We need a front cover for the camera opening in a spraying drone's body. The body's front wall is flat and has a 24 × 14 mm opening; take its centre as the datum. Two M3 threaded inserts sit in the wall at 33 mm left and right of it, on the same height. They take M3 × 8 button screws with 5.7 mm heads.

The camera behind looks straight out through the centre and needs a clear opening of 10 × 5 mm. The wall turns back 43 mm to either side. The canopy's skirt hangs down to 16 mm above the datum, and the wall ends 24 mm below it.

There is no load beyond wind and a wash-down brush. The cover lives in full sun and pesticide drift, and the screw heads shouldn't stand out where hoses catch. 2,000 a year.

Sun and spray decide the material: ASA keeps its surface outdoors, and at 2,000 a year a simple two-part mould is reasonable. I make a shallow tray, 84 × 28 mm and 6 mm deep, which ends just where the wall turns back and stays under the canopy's skirt. Its sides slope 18°, so nothing catches on them and the part leaves the mould easily.

The back is hollowed to leave a skin of about 2 mm all round. At each screw a slot 6.4 mm wide and 14 mm high goes down to a 2 mm floor on the body's wall. The 5.7 mm head sinks into it and clamps solid plastic, so the front can't bow. The slots' own walls are about 1.6 mm, close to the skin, to avoid sink marks.

The window is 11 × 6 mm outside and tapers to about 10.6 × 5.6 mm inside, still clear of the camera's 10 × 5 mm. Slots and window all lie along the mould's pull, so no slides are needed.

The part in FreeCAD (millimetres):

```python
"""Camera panel."""

import math
import FreeCAD as App
import Part
from FreeCAD import Vector

DRAFT = 1
M3_CLEAR = 3.2
PANEL_W = 84
PANEL_H = 28
PANEL_T = 6
PANEL_SCREW_X = 33
WINDOW = (11, 6)


def outline(w, h, at, z, radius):
    arcs = []
    for i, (sx, sy) in enumerate(((-1, -1), (1, -1), (1, 1), (-1, 1))):
        centre = Vector(at[0] + sx * (w / 2 - radius), at[1] + sy * (h / 2 - radius), z)
        angles = [math.radians(180 + 90 * i + turn) for turn in (0, 45, 90)]
        arcs.append([centre + Vector(radius * math.cos(a), radius * math.sin(a), 0) for a in angles])
    edges = []
    for arc, following in zip(arcs, arcs[1:] + arcs[:1]):
        edges.append(Part.Arc(*arc).toShape())
        edges.append(Part.LineSegment(arc[2], following[0]).toShape())
    return Part.Wire(edges)


def drafted(w, h, z0, z1, radius, lean=DRAFT, at=(0, 0)):
    inset = abs(z1 - z0) * math.tan(math.radians(lean))
    start = outline(w, h, at, z0, radius)
    end = outline(w - 2 * inset, h - 2 * inset, at, z1, radius - inset)
    return Part.makeLoft([start, end], True, True)


PANEL_SLOTS = [(s * PANEL_SCREW_X, 0) for s in (-1, 1)]


def panel_hollow():
    hollow = drafted(PANEL_W - 4.2, PANEL_H - 4.2, 0, PANEL_T - 2, 3, 18)
    for at in PANEL_SLOTS:
        hollow = hollow.cut(drafted(9.6, 17, PANEL_T - 2, 0, 2.5, at=at))
    return hollow


def make_camera_panel():
    panel = drafted(PANEL_W, PANEL_H, 0, PANEL_T, 5, 18)
    panel = panel.cut(panel_hollow())
    for at in PANEL_SLOTS:
        panel = panel.cut(drafted(6.4, 14, PANEL_T, 2, 1, at=at))
        panel = panel.cut(Part.makeCylinder(M3_CLEAR / 2, 2 * PANEL_T, Vector(at[0], at[1], -PANEL_T)))
    panel = panel.cut(drafted(*WINDOW, PANEL_T, 1, 1, 5))
    return panel.removeSplitter()


result = make_camera_panel()
Part.show(result)
```
